Design the floor that closes the bottom of the narrow dry bay in a stainless pump module; air valves and electronics hang on the walls above it, and nothing stands on it. From the module's left face, front face and the ground, the bay is bounded by a side wall at 2 mm and a partition at 244 mm, by front and back walls at 2 and 760 mm, and by skirt arches that rise to 101 mm, above which the floor must stay hidden; a hatch frame on the side wall starts 130 mm up. All four walls are 2 mm sheet, the floor must join them without gaps, the room may hold traces of solvent vapour, and the yearly need is 60.

With no equipment to carry, this floor mainly has to meet four walls tightly. I make it as a shallow pan of 2 mm 304, laser cut and folded up on all four sides, 242 × 758 mm over the folds.

The folded rims do two jobs. They lie flat against the walls, so the welds can run along their top edges from inside the bay, where a torch reaches from above. They also stiffen the long edges of a sheet that would otherwise be easy to buckle while welding. The corners are left open in the blank and closed by weld.

The rim is 20 mm high. With the underside set 104 mm above the ground, 3 mm over the arches, the rim ends at 124 mm and leaves 6 mm below the hatch frame.

CAD program (FreeCAD, mm):

```python
"""Dry floor.

The origin is the middle of its underside: 123 mm from the module's left face,
381 mm back from its front face and 104 mm above the ground.
"""

import FreeCAD as App
import Part
from FreeCAD import Vector

MODULE_D = 762
SHEET = 2
WELD_GAP = 0.15
PARTITION_X = 244
INSIDE_D = MODULE_D - 2 * SHEET
DRY_FLOOR_H = 20
Z = Vector(0, 0, 1)


def folded(across, along, h, t):
    """A sheet folded up at x = -across and x = across, bent with an inside radius of t."""
    points = [
        (-across, h), (-across, 0), (across, 0), (across, h),
        (across - t, h), (across - t, t), (t - across, t), (t - across, h),
    ]
    wire = Part.makePolygon([Vector(x, -along, z) for x, z in points + points[:1]])
    sheet = Part.Face(wire).extrude(Vector(0, 2 * along, 0))
    for z, radius in ((0, 2 * t), (t, t)):
        bends = [
            e for e in sheet.Edges
            if abs(e.Length - 2 * along) < 1e-4 and abs(e.CenterOfMass.z - z) < 1e-4
        ]
        sheet = sheet.makeFillet(radius, bends)
    return sheet


def pad(w, h, z0, z1, at):
    x, y = at
    return Part.makeBox(w, h, z1 - z0, Vector(x - w / 2, y - h / 2, z0))


w = PARTITION_X - SHEET
d = INSIDE_D
h = DRY_FLOOR_H
t = SHEET

part = folded(w / 2, d / 2 - 2 * t, h, t)
others = [folded(d / 2, w / 2 - 2 * t, h, t).rotated(Vector(0, 0, 0), Z, 90)]
for side in (-1, 1):
    others.append(pad(t, d - 2 * (t + WELD_GAP), 2 * t, h, at=(side * (w - t) / 2, 0)))
    others.append(pad(w - 2 * (t + WELD_GAP), t, 2 * t, h, at=(0, side * (d - t) / 2)))

result = part.multiFuse(others).removeSplitter()
Part.show(result)
```
